Inside each hull of an uncrewed sailing boat, a gear motor turns the rudder's upright stock. This part is the driven gear on top of the stock.

- Datum: axis of the stock.
- Drive: stainless steel pinion of 17 teeth, module 2.5, 20° pressure angle, its axis 101.25 mm away. Its teeth offer 13 mm of face width.
- Rudder travel: ±35°. Torque at the stock: 37 N m, for a moment 48.
- Stock's head: 18 mm diameter, with two flats 13 mm across, 9.5 mm high. A washer and screw clamp the gear from above and must press on it, not on the stock.
- Below it lies an encoder ring, 40 mm outside, which is bonded to the gear.
- Closed but salty, damp space; slow, frequent small movements.
- 24 a year.

The centre distance fixes the gear: 2 × 101.25 / 2.5 - 17 = 64 teeth. Since the rudder turns only ±35°, I keep a fan of ±45°, which leaves almost two teeth beyond each end of travel.

A thickness of 10 mm stands 0.5 mm above the stock's head, so the washer clamps the gear. It also lies within the pinion's 13 mm face. The tooth force is 37 N m / 80 mm = 463 N, at the peak 600 N. That bends the teeth little, but 6061-T6 is too soft for their flanks: the pinion presses them with some 390 MPa, at the peak 450, and this alloy starts to yield under the surface at about 1.67 × 240 = 400. So the gear is of 7075-T7351, which bears some 1.67 × 390 = 650. Hard anodising protects the teeth.

The bore copies the stock's head with 0.1 mm of play on the flats. These are the next most loaded spot: the peak of 48 N m presses them with some 98 MPa on average and twice that at the edges, which even 6061-T6 would bear with its yield of 240. A hub of 40 mm surrounds the bore and matches the encoder ring. A 32 mm hole in the fan saves weight and leaves nearly 14 mm under the teeth. The blank is cut by water jet, since a laser's heat can leave fine cracks in the edges of this alloy. Its bore is a round 10 mm, since a jet can't hold 0.1 mm of play through 10 mm of plate. The bore is then wire cut to size, which takes at least 1.5 mm off all round, and the teeth are hobbed true to it.

CAD program (FreeCAD, mm):

```python
"""Rudder quadrant, of aluminium 7075-T7351, hard anodised."""

import math
import FreeCAD as App
import Part
from FreeCAD import Vector

UP = Vector(0, 0, 1)
SIDES = (-1, 1)


def polar(r, angle):
    return Vector(r * math.cos(math.radians(angle)), r * math.sin(math.radians(angle)), 0)


STOCK_D = 20
STOCK_FLATS = 13
STOCK_HEAD = 18
MODULE = 2.5
QUADRANT_TEETH = 64
GEAR_T = 10
BACKLASH = 0.15
HOB_TIP = 0.3  # its radius, in modules: ISO 53 profile B
QUADRANT_HALF = 8 * 360 / QUADRANT_TEETH
PRESSURE_ANGLE = 20


def line(a, b):
    return Part.LineSegment(a, b).toShape()


def arc(a, b, c):
    return Part.Arc(a, b, c).toShape()


def spline(points):
    curve = Part.BSplineCurve()
    curve.interpolate(points)
    return curve.toShape()


def face(edges):
    return Part.Face(Part.Wire(edges))


def toothed(module, teeth, backlash, gaps, first):
    """An involute wheel, or a fan of it, with so many tooth gaps from the angle first on."""
    pitch_r, alpha = module * teeth / 2, math.radians(PRESSURE_ANGLE)
    base, tip, root = pitch_r * math.cos(alpha), pitch_r + module, pitch_r - 1.25 * module
    involute = lambda a: math.tan(a) - a
    half_gap = lambda r: math.degrees((math.pi * module / 2 + backlash) / (2 * pitch_r) - involute(alpha) + involute(math.acos(min(base / r, 1))))
    nose = HOB_TIP * module
    sunk = pitch_r - root - nose
    aside = (math.pi * module / 2 + backlash) / 2 - sunk * math.tan(alpha) - nose / math.cos(alpha)

    def rounding(slant):  # radius and angle of the point that the hob's tip cuts at that slant
        roll = sunk / math.tan(slant)
        x, y = roll + nose * math.cos(slant), pitch_r - sunk - nose * math.sin(slant)
        return math.hypot(x, y), math.degrees(math.atan2(x, y) - (roll - aside) / pitch_r)

    fillet_points = [rounding(math.radians(slant)) for slant in (90, 60, 40, 28, PRESSURE_ANGLE)]
    (_, foot), (start, _) = fillet_points[0], fillet_points[-1]
    flank_points = fillet_points[-1:] + [(r, half_gap(r)) for r in (start + (tip - start) * f for f in (0.15, 0.4, 0.7, 1))]
    step, edges = 360 / teeth, []
    for a in (first + k * step for k in range(gaps)):
        low, high = [[spline([polar(r, a + s * half) for r, half in points]) for points in (fillet_points, flank_points)] for s in SIDES]
        edges += low[::-1]
        edges += [arc(polar(root, a - foot), polar(root, a), polar(root, a + foot))]
        edges += high
        edges += [arc(polar(tip, a + half_gap(tip)), polar(tip, a + step / 2), polar(tip, a + step - half_gap(tip)))]
    if gaps < teeth:
        low_side, high_side = [line(Vector(0, 0, 0), polar(tip, a - half_gap(tip))) for a in (first, first + gaps * step)]
        edges = [low_side] + edges + [high_side]
    return face(edges)


def fan(r, half, middle=0):
    start, end = polar(r, middle - half), polar(r, middle + half)
    return face([arc(start, polar(r, middle), end), line(end, Vector(0, 0, 0)), line(Vector(0, 0, 0), start)])


def sector_teeth(teeth, half, module=MODULE, backlash=BACKLASH, middle=0):
    """A fan about an angle with a tooth gap on its middle and at both ends."""
    count = round(half * teeth / 360) + 1
    wheel = toothed(module, teeth, backlash, 2 * count + 1, middle - count * 360 / teeth)
    return wheel.extrude(UP * GEAR_T).common(fan(module * teeth, half, middle).extrude(UP * GEAR_T))


def stock_bore():
    r, y = STOCK_HEAD / 2 + 0.1, (STOCK_FLATS + 0.1) / 2
    x = math.sqrt(r ** 2 - y ** 2)
    profile = face([
        line(Vector(-x, -y, 0), Vector(x, -y, 0)),
        arc(Vector(x, -y, 0), Vector(r, 0, 0), Vector(x, y, 0)),
        line(Vector(x, y, 0), Vector(-x, y, 0)),
        arc(Vector(-x, y, 0), Vector(-r, 0, 0), Vector(-x, -y, 0)),
    ])
    return profile.extrude(UP * GEAR_T)


def make_rudder_quadrant():
    quadrant = sector_teeth(QUADRANT_TEETH, QUADRANT_HALF)
    quadrant = quadrant.fuse(Part.makeCylinder(STOCK_D, GEAR_T)).removeSplitter()
    quadrant = quadrant.cut(stock_bore())
    quadrant = quadrant.cut(Part.makeCylinder(16, GEAR_T, Vector(47, 0, 0)))
    return quadrant.removeSplitter()


result = make_rudder_quadrant()
Part.show(result)
```
